- Keeps a gearmotor from turning and holds it at its height. The motor's hollow shaft sits on a driven axle, which alone sets its position sideways.
- Datum: inner face of the housing's back wall x = 0, middle of the gearbox y = 0, gearbox underside z = 0.
- The gearbox is 60 square and begins at x = 15. It has M4 threads in its underside at x = 20.25, y = ±24.75.
- The housing's deck runs below the gearbox, its top at z = -17.
- The wall has two M4 screws, put in from outside, at y = ±15, z = 25. Nobody can hold a nut inside.
- The axle stands upright at x = 57; peak torque is 12 N m either way.
- The axle may sit a few tenths nearer to the wall or further off, and mustn't be forced sideways.
- Dry, enclosed, some dust. 300 a year.

The torque reaches the wall as a force along it: 12 N m over 57 mm, about 210 N. Across the wall the motor must be free to find its place, because a bracket that holds it elsewhere would fight the axle's bearings. A folded strip with slots does both. It is stiff in the plane of its sheet, and the slots let the motor follow the axle before it is screwed down. Bending can't do that. The leg lies flat on the wall, so it can't bend toward it at all. Away from it, even a plain cantilever 25 long, 60 wide and 2 thick takes 1600 N per mm, some 480 N for 0.3 mm.

So it is an angle of 2 mm DC01 steel, laser-cut and folded once, as wide as the gearbox at 60. The foot reaches 28 from the wall, under the two gearbox threads. The upright leg is 34 high and fixed near its top, by the wall's two screws.

The gearbox holes are slots with 2 mm of travel across the wall, so the motor can be screwed down where the axle puts it. The last turn can't be given in place: under M4 button heads some 13 mm are left above the deck, and the short arm of a 2.5 key is 18 long. So put the motor on its axle with these screws just snug, and draw the leg to the wall, which slides the bracket to its place under the motor. Then take out the wall screws, lift motor and bracket off together, tighten the gearbox screws and put both back. Two 5.4 holes take pressed-in M4 clinch nuts, since the screws come from outside. Zinc plating keeps rust off.

The model, in build123d:

```python
"""Motor bracket. The torque arm: stiff along the back wall, with slots across it, so that the gearmotor can be set where its axle puts it.

x = 0 is the wall's inner face and y = 0 the middle of the gearbox; z = 0 is the underside of the foot, 2 below the gearbox.
GEARBOX_AT, MOTOR_Z and BRACKET_SCREWS count from the housing's outer back face (x), its middle (y) and its underside (z).
"""

from build123d import *

CLEARANCE = {3: 3.4, 4: 4.5, 5: 5.5, 6: 6.6, 8: 9.0}
CLINCH = {3: (4.2, 6.3, 1.5), 4: (5.4, 7.9, 2.0)}  # shank, body and height of a self-clinching nut
BACK_T = 6
GEARBOX = 60
GEARBOX_AT = (51, -43)
GEARBOX_HOLES = 49.5
MOTOR_Z = 115
BRACKET_W, BRACKET_H, BRACKET_T, BRACKET_SLOT = 28, 34, 2, 2
BRACKET_SCREWS = [(GEARBOX_AT[1] + y, 140) for y in (-15, 15)]
X = Vector(1, 0, 0)
Z = Vector(0, 0, 1)
STANDING = (Align.CENTER, Align.CENTER, Align.MIN)
CUT = Mode.SUBTRACT


def about(size, middle=0):
    return (middle - size / 2, middle + size / 2)


def aimed(point, way):
    return Plane(point, z_dir=way).location


def boss(points, way, d, length, mode=Mode.ADD):
    with Locations(*[aimed(p, way) for p in points]):
        Cylinder(d / 2, length, align=STANDING, mode=mode)


def hole(points, way, d, depth, lead_in=0):
    boss(points, way, d, depth, CUT)
    if lead_in:
        with Locations(*[aimed(p, way) for p in points]):
            Cone(d / 2 + lead_in, d / 2, lead_in, align=STANDING, mode=CUT)


def slot(start, end, way, width, depth):
    start, end = Vector(start), Vector(end)
    with BuildSketch(Plane((start + end) / 2, x_dir=end - start, z_dir=way)) as outline:
        SlotCenterToCenter((end - start).length, width)
    extrude(outline.sketch, depth, dir=way, mode=CUT)


def prism(plane, corners, length, mode=Mode.ADD):
    """An extruded polygon; a corner (u, v, r) is rounded."""
    with BuildSketch(plane) as outline:
        Polygon(*[c[:2] for c in corners], align=None)
        for u, v, r in (c for c in corners if len(c) == 3):
            fillet(outline.vertices().sort_by_distance((u, v, 0))[0], r)
    extrude(outline.sketch, length, dir=plane.z_dir, mode=mode)


def inset(line, t):
    """The polyline that runs t to the left of the given one."""
    ways = [(Vector(b) - Vector(a)).normalized() for a, b in zip(line, line[1:])]
    lefts = [Vector(-w.Y, w.X) for w in ways]
    moved = [Vector(p) + (a + b) * (t / (1 + a.dot(b))) for p, a, b in zip(line, [lefts[0], *lefts], [*lefts, lefts[-1]])]
    return [(p.X, p.Y) for p in moved]


def folded(line, t, r):
    """Section of a sheet whose outside follows the line, which turns left at every bend."""
    inner = inset(line, t)
    return [line[0], *[(*p, r + t) for p in line[1:-1]], line[-1], inner[-1], *[(*p, r) for p in inner[-2:0:-1]], inner[0]]


def front(y):
    """The x-z plane at y, looking from the front: it extrudes toward -y."""
    return Plane.XZ.offset(-y)


GEARBOX_SCREWS = [(-GEARBOX_HOLES / 2, y) for y in about(GEARBOX_HOLES)]
BRACKET_LINE, BRACKET_Z = [(0, BRACKET_H), (0, 0), (BRACKET_W, 0)], MOTOR_Z - BRACKET_T

with BuildPart() as bracket:
    prism(front(GEARBOX / 2), folded(BRACKET_LINE, BRACKET_T, BRACKET_T), GEARBOX)
    for x, y in GEARBOX_SCREWS:
        slot(*[(u, y, 0) for u in about(BRACKET_SLOT, GEARBOX_AT[0] + x - BACK_T)], Z, CLEARANCE[4], BRACKET_T)
    hole([(0, y - GEARBOX_AT[1], z - BRACKET_Z) for y, z in BRACKET_SCREWS], X, CLINCH[4][0], BRACKET_T)

result = bracket.part
```
